Three small swinging blades need a carrier that spins at 2300 rpm, in both directions, under a lawn mower. Take the underside of the hub's flange as z 0.

The hub is 50 mm across, with a 16 mm neck below the flange and three M4 threads on a 19 mm radius. Each blade turns on an M4 shoulder screw on a radius of 95.7, whose seat is at z −11.7. The blade, 18 mm wide, swings freely with its upper face at −12.4. The owner changes these screws every few weeks, so the threads must last.

Above, the fixed motor cup ends at z 1.5, out to a radius of 38. Below the middle, a bearing housing 49 across reaches up to z −9.

Each blade pulls outward with 15 N and may hit stones. Wet grass, sap, sun through the skirt's gap. 40,000 a year.

A light, stiff and balanced disc is wanted, so it is a PA6-GF30 moulding with everything repeated evenly round the axis. Rim stress from spinning is low: 1360 kg/m³ × (24.8 m/s)² = 0.8 MPa.

The 3 mm centre lies against the flange. Outside the bearing housing the disc drops by 8 mm, which brings it down to the blades while leaving the housing free. An upturned rim 8 mm high, at a radius of 103, and twelve ribs on top stiffen the flat outer part. The underside stays smooth, so less grass catches.

Three bosses take heat-set brass inserts, since a thread in plastic wouldn't stand repeated blade changes. Each boss stands 0.7 mm below the disc. The blade therefore runs 1.4 mm clear of the underside and swings freely.

The bore is 16.2 mm and the screw holes 4.4 mm.

The model, in build123d:

```python
"""Blade disc, drawn from the ground up at a cutting height of 40: the underside of the hub's flange, z 0 in the brief, lies at z = 53 here."""

from functools import cache
from math import atan2, cos, radians, sqrt, tan
from build123d import *

CUT_Z = 40
CUT_D = 240
BLADE = (35, 18, 0.6)
BLADE_EYE = 11
BLADE_R = round(sqrt((CUT_D / 2) ** 2 - (BLADE[1] / 2) ** 2) - (BLADE[0] - BLADE_EYE), 1)
DISC_R, DISC_Z, HUB_SCREW_R = 103, 50, 19


def join(*shapes):
    add(list(shapes), clean=False)


def cut(*shapes):
    add(list(shapes), mode=Mode.SUBTRACT, clean=False)


def rect(x0, x1, y0, y1, r=0):
    return [(x0, y0, r), (x1, y0, r), (x1, y1, r), (x0, y1, r)]


def outline(points, inset=0.0, z=0.0):
    """A closed wire through corners (x, y, radius), moved inward by inset."""
    corners = [Vector(p[0], p[1], z) for p in points]
    ways = [(b - a).normalized() for a, b in zip(corners, corners[1:] + corners[:1])]
    hand = 1 if sum(a.cross(b).Z for a, b in zip(corners, corners[1:] + corners[:1])) > 0 else -1
    bends = []
    for k, (corner, point) in enumerate(zip(corners, points)):
        u, v = ways[k - 1], ways[k]
        turn = atan2(u.cross(v).Z, u.dot(v))
        corner += Vector(0, 0, hand).cross(u + v).normalized() * (inset / cos(turn / 2))
        if len(point) > 2 and point[2]:
            r = max(point[2] - inset * (hand if turn > 0 else -hand), 0.3)
            reach = r * tan(abs(turn) / 2)
            bends.append((corner - u * reach, corner + (v - u).normalized() * (r / cos(turn / 2) - r), corner + v * reach))
        else:
            bends.append((corner,))
    edges = []
    for bend, after in zip(bends, bends[1:] + bends[:1]):
        edges += [Edge.make_three_point_arc(*bend)] if len(bend) == 3 else []
        edges += [Edge.make_line(bend[-1], after[0])]
    return Wire(edges)


def lean(height, draft):
    return abs(height) * tan(radians(draft))


def prism(points, z0, z1, inset=0.0, draft=0.0, on=Plane.XY):
    """The outline at z0, raised to z1; it narrows toward z1 by the draft."""
    foot = outline(points, inset, z0)
    if draft:
        solid = Solid.make_loft([foot, outline(points, inset + lean(z1 - z0, draft), z1)], ruled=True)
    else:
        solid = Solid.extrude(Face(foot), (0, 0, z1 - z0))
    return solid if on == Plane.XY else solid.moved(on.location)


def peg(x, y, z0, z1, d, draft=0.0, on=Plane.XY):
    """A round boss or core pin, d across at z0; it narrows toward z1 by the draft."""
    base = Plane((x, y, z0), x_dir=(1, 0, 0), z_dir=(0, 0, z1 - z0))
    solid = Solid.make_cone(d / 2, d / 2 - lean(z1 - z0, draft), abs(z1 - z0), base) if draft else Solid.make_cylinder(d / 2, abs(z1 - z0), base)
    return solid if on == Plane.XY else solid.moved(on.location)


def rib(a, b, z0, z1, thick=1.6, draft=0.6):
    """A rib from a to b, thick at its crest z0 and growing toward its root z1."""
    along = Vector(b[0] - a[0], b[1] - a[1], 0)
    return prism(rect(0, along.length, -thick / 2, thick / 2), z0, z1, draft=-draft, on=Plane((a[0], a[1], 0), x_dir=along, z_dir=(0, 0, 1)))


def turned(profile):
    """A solid of revolution about z from corners (r, z, radius)."""
    return Solid.revolve(Face(outline(profile)).moved(Plane.XZ.location), 360, Axis.Z)


SHOULDER_LONG = 1.3
BLADE_SEAT = CUT_Z + SHOULDER_LONG
INSERT_HOLE, INSERT_LONG = 5.6, 8  # the catalogue's hole for an M4 heat-set insert of 6.3 over the knurl


@cache
def make_blade_disc():
    low = BLADE_SEAT + 0.7
    with BuildPart() as part:
        join(turned([(8.1, DISC_Z), (33, DISC_Z, 6), (62, low, 12), (DISC_R, low, 2), (DISC_R + 0.3, low + 8), (DISC_R - 2.2, low + 8), (DISC_R - 2.5, low + 3, 1), (62.5, low + 3, 9), (33.5, DISC_Z + 3, 9), (8.1, DISC_Z + 3)]))
        with PolarLocations(0, 12, 15):
            join(rib((30, 0), (DISC_R, 0), DISC_Z + 1, low, 1.5).intersect(prism([(38, DISC_Z + 0.5), (62, low + 1), (DISC_R - 1, low + 1), (DISC_R - 1, low + 6), (60, low + 7)], -2, 2, on=Plane.XZ)).solid())
        with PolarLocations(BLADE_R, 3):
            join(peg(0, 0, BLADE_SEAT, low + 1, 11.6, -5), peg(0, 0, low + 1, BLADE_SEAT + INSERT_LONG + 0.5, 12, 1))
            cut(peg(0, 0, BLADE_SEAT, BLADE_SEAT + INSERT_LONG + 1, INSERT_HOLE + 0.08, 0.55))
        with PolarLocations(HUB_SCREW_R, 3):
            cut(peg(0, 0, DISC_Z - 1, DISC_Z + 4, 4.4))
    return part.part


result = make_blade_disc()
```
